- Holds the bearing at the undriven end of a robot's roller brush. To change the brush, the user unscrews this part and takes it out with the brush, so bearing and housing must stay together.
- Bearing: self-aligning, sealed, 10 × 30 × 14 mm. It also locates the brush along its axis.
- Datum: the brush's axis and the outer face of a 3 mm sheet arm. The bearing lies outside that face, from 0 to 14 mm.
- The arm has an 18 mm wide slot, open downward, for the shaft. Its M4 nuts lie 16.5 mm either side of the axis, 9.5 above and below.
- The shaft's ring is pressed on from the brush side and must be supported from outside meanwhile.
- If the brush is driven against an obstacle, 240 N acts across the bearing.
- Wet, outdoors. 200 a year.

Everything here is round about one axis, so the housing is turned from 6061 bar, drilled and anodised.

The ring is bonded into its seat with retaining compound, which keeps ring and housing together when they come off with the brush. A light press of 0.006 mm would slacken above about 35 °C, and in the sun the housing gets hotter than that: at 60 °C the seat would be 0.01 mm wider than the ring, and the housing could drop off. So the seat is bored to 30.03 mm, measured after anodising, which leaves the compound a gap of 0.03 mm. Anodised aluminium is slow to cure it, so an activator goes on first. The bond covers some 1200 mm²: even at 1 N/mm² it holds 1200 N, and the housing weighs 0.4 N. A worn bearing is replaced together with its housing. The seat is 14 mm deep, as long as the bearing. A 1 mm lip holds the ring from outside, and the arm's face closes the other side, so the bearing locates the brush both ways without a clip. The lip's opening is 24 mm, wide enough for an anvil to back the inner ring while the shaft is pressed in.

The nuts lie on a 38 mm circle. Four 4.5 mm holes there leave 1.75 mm of wall to the seat, and an outside diameter of 46 mm leaves the same outside them. The whole part is 15 mm long. The 240 N passes into four M4 screws, 60 N each.

The part in build123d (millimetres):

```python
"""Bearing housing."""

import math
from build123d import *

CLEAR = {3: 3.4, 4: 4.5, 5: 5.5, 6: 6.6, 8: 8.4}
B2200 = (10, 30, 14)
BOND_GAP = 0.03  # on the diameter, after anodising; retaining compound fills it
HOUSING_D, HOUSING_H, HOUSING_LIP, HOUSING_PCD = 46, 15, 24, 38


def polar(r, angle, about=(0, 0)):
    return about[0] + r * math.cos(math.radians(angle)), about[1] + r * math.sin(math.radians(angle))


def bolt_circle(pcd, angles=(45, 135, 225, 315)):
    return [polar(pcd / 2, a) for a in angles]


def outline(points):
    """A polygon; a third number rounds that corner."""
    area = sum(a[0] * b[1] - b[0] * a[1] for a, b in zip(points, [*points[1:], points[0]]))
    with BuildSketch() as sketch:
        Polygon(*[p[:2] for p in points[:: 1 if area > 0 else -1]], align=None)
        for x, y, r in [p for p in points if len(p) > 2]:
            fillet(sketch.vertices().sort_by_distance((x, y, 0))[0], r)
    return sketch.sketch


def chamfered(points):
    """A lathe profile of (radius, z); a third number chamfers that corner."""
    result = []
    for before, point, after in zip([points[-1], *points], points, [*points[1:], points[0]]):
        if len(point) == 2:
            result.append(point)
            continue
        for other in (before, after):
            share = point[2] / math.dist(point[:2], other[:2])
            result.append((point[0] + (other[0] - point[0]) * share, point[1] + (other[1] - point[1]) * share))
    return result


def turned(points):
    return Plane.XZ * outline(chamfered(points))


def discs(points, d):
    with BuildSketch() as sketch:
        with Locations(*points):
            Circle(d / 2)
    return sketch.sketch


HOUSING_HOLES = bolt_circle(HOUSING_PCD, (30, 150, 210, 330))
HOUSING_OUTSIDE = [(HOUSING_D / 2, 0, 0.3), (HOUSING_D / 2, HOUSING_H, 0.5)]
HOUSING_INSIDE = [((B2200[1] + BOND_GAP) / 2, 0, 0.5), ((B2200[1] + BOND_GAP) / 2, B2200[2]), (HOUSING_LIP / 2, B2200[2]), (HOUSING_LIP / 2, HOUSING_H)]

with BuildPart() as housing:
    revolve(turned(HOUSING_OUTSIDE + HOUSING_INSIDE[::-1]))
    extrude(discs(HOUSING_HOLES, CLEAR[4]), amount=HOUSING_H, mode=Mode.SUBTRACT)

result = housing.part
```
